A toy robot's white chest needs a red collar that runs from the breast up over both shoulders towards the neck. It lies on the sculpted front of the chest moulding and must follow that surface. Measured from the centre of a round ring, 20 mm across, that stands on the chest's middle line, the collar has to pass round this ring. It must also leave free a conical well about the upright neck axis, which stands 41.8 mm behind the ring's front face; the well is 20.6 mm in radius at 29.3 mm above the ring's centre and 26 mm at 42.3 mm. The head turns over it, so it may stand at most 2.2 mm proud of the chest. The chest moulding ends on the crosswise plane through the neck axis, where a red collar on the back moulding carries on. Children will pick at its edges indoors. 100,000 a year.

The collar carries no load, so it is a 1.7 mm shell of red ABS whose underside copies the chest with a 0.05 mm gap. That stays inside the 2.2 mm allowed under the head and leaves little edge to pick at. Injection moulding suits the shape, with the mould parted on the curved underside.

One piece covers both sides. A bridge about 4 mm high joins them over the chest ring, and the cut-out for the ring is about 20.7 mm across, open at the bottom. The top ends stop flush with the chest's rear edge, against the back's collar, and their inner edges are trimmed by the cone of the neck well.

Four pegs of 2.6 mm reach 3.5 mm into the chest and are cemented. They stand 15 mm to each side and 2.3 mm above the ring's centre, and 21.5 mm to each side and 21.3 mm above it, so both the lower ends beside the ring and the shoulder arms are held down.

CAD program (build123d, mm):

```python
"""Collar front. X is the robot's left, -Y its front, Z up from the floor along the neck axis; the ring's centre is at x = 0, z = 183.7."""

import math
from functools import cache
from build123d import *

DRAFT, PIN_DRAFT, SHELL_DRAFT, SHUT_DRAFT = 0.8, 0.6, 1.5, 3  # degrees; the last on the edges of deep openings, where the mould's halves shut on each other
SEAT = 0.05
PEG_D = 2.6
PEG_L = 3.5
LEAD = 0.3
NECK_Z = 214


def centred(*rows):
    """Rows (v, half width, depth, fullness of flank, of crown) of a body that is alike on both sides of u = 0."""
    return tuple((v, -half, half, *rest) for v, half, *rest in rows)


def paired(*rows):
    """Front and back rows from (v, half width, front depth, flank, crown, back depth, flank, crown)."""
    return centred(*(r[:5] for r in rows)), centred(*(r[:2] + r[5:] for r in rows))


def pairs(*places):
    """Each place and its twin across u = 0."""
    return [(way * u, v) for u, v in places for way in ((1, -1) if u else (1,))]


TORSO_FRONT, TORSO_BACK = paired(
    (100, 3, 3, .6, .6, 3, .6, .6),
    (100, 10, 11, .6, .6, 9, .6, .6),
    (104, 20, 23, .6, .6, 18, .6, .7),
    (114, 26, 28, .6, .6, 22, .6, .75),
    (128, 31, 28, .6, .6, 23, .6, .75),
    (136, 30, 28, .6, .6, 22, .6, .75),
    (142, 24, 30, .65, .6, 22, .65, .8),
    (150, 27, 35, .6, .55, 26, .65, .85),
    (161, 33, 40, .6, .5, 29, .65, .9),
    (174, 42, 43, .6, .45, 30, .65, .9),
    (187, 43, 41, .7, .45, 30, .7, .85),
    (201, 43, 36, .7, .5, 29, .7, .8),
    (211, 37, 27, .6, .55, 27, .6, .7),
    (220, 28, 16, .6, .6, 23, .6, .6),
    (222, 17, 8, .6, .6, 13, .6, .6),
    (222, 6, 3, .6, .6, 4, .6, .6))
NECK_WELL_R = 21
CHEST_BOSS = (0, 183.7)
CHEST_RING_D = 20
COLLAR_FRONT = [(8, 198.3, 9), (15.5, 207, 14), (20, 214.5, 10), (20, 228), (35, 228), (33.5, 214.5, 6), (26, 202, 30), (17, 179.7, 1)]
COLLAR_T = 1.7
COLLAR_FRONT_PEGS = pairs((15, 186), (21.5, 205))


def blend(rows, t):
    """The point at t (0 to 1) of the smooth curve that the rows guide: a clamped cubic B-spline."""
    spans = len(rows) - 3
    knots = [0] * 3 + list(range(spans + 1)) + [spans] * 3
    s = t * spans
    k = min(max(int(s), 0), spans - 1)
    near = list(rows[k:k + 4])
    for level in (1, 2, 3):
        for i in range(3, level - 1, -1):
            share = (s - knots[k + i]) / (knots[k + i + 4 - level] - knots[k + i])
            near[i] = [a + share * (b - a) for a, b in zip(near[i - 1], near[i])]
    return near[3]


def arch(row, s):
    """The point at s (0 to 2) of a row's section, from one rim over the crown to the other."""
    along, low, high, depth, flank, crown = row
    t = 1 - abs(1 - s)
    b1, b2, b3 = 3 * t * (1 - t) ** 2, 3 * t * t * (1 - t), t ** 3
    across = math.copysign(1 - b3 - b2 * (1 - crown), s - 1)
    return Vector((low + high) / 2 + across * (high - low) / 2, along, depth * (b1 * flank + b2 + b3))


def rounded(points, grow=0.0):
    """A closed wire through corners (u, v) or (u, v, radius), moved outward by grow."""
    spots = [Vector(*p[:2]) for p in points]
    sense = math.copysign(1, sum(a.cross(b).Z for a, b in zip(spots, spots[1:] + spots[:1])))
    corners = []
    for i, point in enumerate(points):
        come, go = (spots[i] - spots[i - 1]).normalized(), (spots[(i + 1) % len(spots)] - spots[i]).normalized()
        turn = math.atan2(come.cross(go).Z, come.dot(go)) * sense
        out = (come + go).normalized().cross(Vector(0, 0, sense))
        tip = spots[i] + out * (grow / math.cos(turn / 2))
        radius = max(point[2] + math.copysign(1, turn) * grow, 0.1) if len(point) > 2 else 0
        back = radius * abs(math.tan(turn / 2))
        corners.append((tip - come * back, tip - out * math.copysign(radius / math.cos(turn / 2) - radius, turn), tip + go * back, radius))
    edges = []
    for (start, middle, end, radius), following in zip(corners, corners[1:] + corners[:1]):
        if radius:
            edges.append(Edge.make_three_point_arc(start, middle, end))
        edges.append(Edge.make_line(end, following[0]))
    return Wire(edges)


def both_sides(points):
    """A whole outline from its +u half."""
    return list(points) + [(-p[0], *p[1:]) for p in reversed(points) if p[0]]


def oblong(u0, u1, v0, v1, radius=None):
    return [(u, v, radius) if radius else (u, v) for u, v in ((u0, v0), (u1, v0), (u1, v1), (u0, v1))]


class Half:
    """One side of a parting plane. Places are (u, v) in the plane and w away from it; prisms and pins have draft unless told."""

    def __init__(self, plane, way=1):
        self.plane, self.way = plane, way
        self.pull = plane.z_dir * way

    def at(self, u, v, w=0):
        return self.plane.from_local_coords((u, v, self.way * w))

    def level(self, w):
        return self.plane.offset(self.way * w)

    def seat(self, at, w):
        """Where a piece stands whose z points away from the parting, and whose y is v."""
        return Plane(self.at(*at, w), x_dir=self.plane.y_dir.cross(self.pull), z_dir=self.pull).location

    @cache
    def skin(self, rows, grow=0.0, swell=None):
        """A sculpted half body, grown outward by grow. A row is (v, u from, u to, depth, fullness of flank, of crown).

        swell: (centre, half sizes, height) of a dome on it.
        """
        count, step, lean = 4 * (len(rows) - 3), 1e-3, math.tan(math.radians(SHELL_DRAFT))

        def spot(t, s):
            row = blend(rows, t)
            along = arch(blend(rows, min(t + step, 1)), s) - arch(blend(rows, max(t - step, 0)), s)
            normal = (arch(row, min(s + step, 2)) - arch(row, max(s - step, 0))).cross(along).normalized()
            if t in (0, 1):
                normal = Vector(0, 2 * t - 1, 0)
            if s in (0, 2):
                normal = Vector(normal.X, normal.Y, 0).normalized()
            point, dome = arch(row, s), 0
            if swell:
                spread = sum(((p - c) / r) ** 2 for p, c, r in zip(self.at(*point), *swell[:2]))
                dome = swell[2] * math.log1p(math.exp(4 * (1 - spread))) / 4 if 0 < t < 1 else 0
            return self.at(*(point + normal * (grow + dome - point.Z * lean)))

        dome = Face.make_surface_from_array_of_points([[spot(i / count, j / 12) for j in range(25)] for i in range(count + 1)], tol=0.01, min_deg=3, max_deg=3)
        rims = sorted(dome.edges(), key=lambda e: abs(self.plane.to_local_coords(e @ 0.5).Z))
        chords = [Edge.make_line(e @ 0, e @ 1) for e in rims[2:]]
        caps = [Face(Wire([e, chord])) for e, chord in zip(rims[2:], chords)]
        return Solid(Shell([dome, *caps, Face(Wire(rims[:2] + chords))]))

    def only(self, shape):
        """What lies on this side of a shape."""
        return shape & self.prism(oblong(-300, 300, -300, 300), 0, 100, draft=0)

    def wedge(self, shape, u0, u1, v0, v1):
        """What lies on this side of a shape, between faces that have draft."""
        return shape & self.prism(oblong(u0, u1, v0, v1), 0, 30, draft=PIN_DRAFT)

    def prism(self, outline, start, end, grow=0.0, draft=DRAFT):
        """An outline drawn from w = start to w = end, narrowing as it goes."""
        less = abs(end - start) * math.tan(math.radians(draft))
        return Solid.make_loft([self.level(start) * rounded(outline, grow), self.level(end) * rounded(outline, grow - less)], ruled=True)

    def opening(self, outline, end, true_at, grow=0.0):
        """An opening in the seam, whose edges lean for the mould's halves to shut on. It has the outline's size at w = true_at."""
        return self.prism(outline, -1, end, grow + (true_at + 1) * math.tan(math.radians(SHUT_DRAFT)), SHUT_DRAFT)

    def turned(self, at, profile):
        """A profile of (radius, w) revolved about the pull."""
        return Solid.revolve(Face(Wire.make_polygon([self.at(at[0] + r, at[1], w) for r, w in profile])), 360, Axis(self.at(*at), self.pull))

    def pin(self, at, d, start, end, draft=PIN_DRAFT, lead=0.0):
        """A round boss or hole of diameter d at w = start, narrowing to w = end; lead flares (+) or chamfers (-) its start."""
        r, way = d / 2, math.copysign(1, end - start)
        mouth = [(r + lead, start), (r, start + way * abs(lead))] if lead else [(r, start)]
        return self.turned(at, [(0, start), *mouth, (r - abs(end - start) * math.tan(math.radians(draft)), end), (0, end)])


FRONT = Half(Plane.XZ)
UP = Half(Plane.XY)
REACH = 48  # beyond the deepest shell


def depth_at(side, rows, at, grow=0.0):
    """How far the skin stands from the parting at a place."""
    return max((point - side.at(*at)).dot(side.pull) for point, _ in side.skin(rows, grow).find_intersection_points(Axis(side.at(*at), side.pull)))


def peg(side, rows, at):
    """A peg under a trim piece that lies on the skin."""
    top = depth_at(side, rows, at)
    return side.pin(at, PEG_D, top - PEG_L, top + 4, 0, lead=-LEAD)


def trim(side, rows, cap, pegs, less=()):
    """A coloured piece: its cap, hollowed to lie on the skin, with pegs under it."""
    with BuildPart() as piece:
        add(cap)
        add([side.skin(rows, SEAT), *less], mode=Mode.SUBTRACT)
        add([peg(side, rows, at) & side.skin(rows, 0.5) for at in pegs])
    return piece.part


def neck_well(side):
    r = NECK_WELL_R
    return side.wedge(UP.turned((0, 0), [(0, NECK_Z - 1), (r - 0.4, NECK_Z - 1), (r + 5, NECK_Z + 12), (0, NECK_Z + 12)]), -40, 40, NECK_Z, NECK_Z + 20)


side = FRONT
rows = TORSO_FRONT
outline = COLLAR_FRONT
pegs = COLLAR_FRONT_PEGS
less = [FRONT.pin(CHEST_BOSS, CHEST_RING_D + 0.5, 30, REACH, -PIN_DRAFT)]

cap = side.skin(rows, SEAT + COLLAR_T) & side.prism(both_sides(outline), -1, REACH, grow=0.3, draft=PIN_DRAFT)

result = trim(side, rows, cap, pegs, [neck_well(side), *less])
```
